The lower run of an energy chain, 50 mm wide and 30 mm high, needs a bed beside a linear track. Datum is the point where the chain leaves its fixed end link, on the chain's middle line. The end link reaches back 100 mm, is 76 mm wide, and is screwed with M4 at −80 mm, ±32 mm. At full travel the chain lies flat out to 753 mm. The only support is a steel rail on one side: its side face lies 14 mm short of the middle line, and its flat top, after a 12 mm corner radius, ends 26 mm short. It has M4 threads at −20, 360 and 800 mm, 33 mm off the line, and one more at −80 mm, 32 mm off, for the end link. The track's 5 mm pads stand on the same rail and end 46 mm off the line. Chain and lines weigh under 2 kg; the upper run moves at up to 1 m/s, while the lower run is laid down and picked up without sliding. Fifty a year, in a dry hall.

The chain's whole width hangs beyond the rail's flat top, so the bed has to be stiff along its length by itself. A U-shaped channel does that: 2 mm galvanised sheet, laser cut and folded twice, with no coating to follow.

It runs from −120 to 840 mm, 960 mm in all. That covers the end link with 20 mm to spare and reaches 87 mm past the chain's farthest flat point.

Outside, the channel is 90 mm wide, which leaves 1 mm to the track's pads; inside, it is 86 mm. The end link fits with 5 mm on each side, and the chain has 18 mm, so it doesn't scrape. The 30 mm sides keep the chain from wandering off and stiffen the 71 mm of its width that overhang the flat top.

Three M4 holes lie over the rail. Two more take the end link. One of these is over the rail as well; the other hangs free, where a nut goes underneath.

The model, in build123d:

```python
"""Chain tray.

x = 0 is the middle of its length, 360 past the brief's datum; y = 0 is the chain's middle line, with the rail on -y;
z = 0 is the tray's underside, 19 below that line.
"""

from collections import namedtuple
from itertools import pairwise
from build123d import *

CLEARANCE = {3: 3.4, 4: 4.5, 5: 5.5, 6: 6.6, 8: 9}
COUNTERBORE = {4: 8, 5: 10, 6: 11, 8: 15}
SUNK_HEAD = 2.24  # ISO 10642, in diameters
Z = Vector(0, 0, 1)
SIDES = (-1, 1)
CHAIN_X = -70
CHAIN_END_L = 100
CHAIN_END_W = 76
TRAY_L = 960
TRAY_W = 90
TRAY_H = 30
TRAY_T = 2
TRAY_X = 290
Bore = namedtuple("Bore", "at along d depth thread pitch head head_depth sink through ream", defaults=(0, 0, 0, 0, 0, True, False))


def plain(at, along, d, depth, **more):
    return Bore(Vector(at), Vector(along), d, depth, **more)


def clear(at, along, screw, depth, head_depth=0, sunk=False):
    """A screw's clearance hole, counterbored or countersunk."""
    return plain(at, along, CLEARANCE[screw], depth, head=COUNTERBORE[screw] if head_depth else 0, head_depth=head_depth,
                 sink=round(SUNK_HEAD * screw, 2) * sunk)


def core_d(hole):
    return round(hole.d - hole.pitch + 0.01, 1) if hole.thread else hole.d


def drill(holes):
    """Cuts holes into the part that is being built."""
    tools = []
    for h in holes:
        r, start = (h.d if h.through else core_d(h)) / 2, -1
        if h.sink:
            side = [(h.sink / 2, start), (h.sink / 2, 0), (r, h.sink / 2 - r)]
        elif h.head:
            side = [(h.head / 2, start), (h.head / 2, h.head_depth), (r, h.head_depth)]
        elif h.thread and not h.through:
            side = [(h.d / 2, start), (h.d / 2, h.thread), (r, h.thread)]
        else:
            side = [(r, start)]
        end = h.depth + h.through
        outline = Wire.make_polygon([(x, 0, z) for x, z in [(0, start), *side, (r, end), (0, end)]])
        tools.append(Plane(h.at, z_dir=h.along) * Solid.revolve(Face(outline), 360, Axis.Z))
    add(tools, mode=Mode.SUBTRACT)


def folded(points, t, plane=Plane.YZ):
    """The section of a sheet that is folded square along this middle line, with inside radii of one thickness."""
    line = [Vector(at) for at in points]
    lefts = [Z.cross(b - a).normalized() * t / 2 for a, b in pairwise(line)]
    shifts = [lefts[0], *[a + b for a, b in pairwise(lefts)], lefts[-1]]
    inward = [(a + b) * (1 if a.cross(b).Z > 0 else -1) for a, b in pairwise(lefts)]
    with BuildSketch(plane) as sketch:
        Polygon(*[at + shift * side for side in SIDES for at, shift in list(zip(line, shifts))[::-side]], align=None)
        for side, radius in ((1, t), (-1, 2 * t)):
            fillet([sketch.vertices().sort_by_distance(at + shift * side)[0] for at, shift in zip(line[1:], inward)], radius)
    return sketch.sketch


CHAIN_END_SCREWS = [(20 - CHAIN_END_L, s * (CHAIN_END_W / 2 - 6)) for s in SIDES]
TRAY_SCREWS = [(x, -33) for x in (-380, 0, 440)]

with BuildPart() as tray:
    w, t = (TRAY_W - TRAY_T) / 2, TRAY_T
    extrude(folded([(-w, TRAY_H), (-w, t / 2), (w, t / 2), (w, TRAY_H)], t), TRAY_L / 2, both=True)
    drill([clear(at, Z, 4, t) for at in TRAY_SCREWS + [(CHAIN_X - TRAY_X + x, y) for x, y in CHAIN_END_SCREWS]])

result = tray.part
```
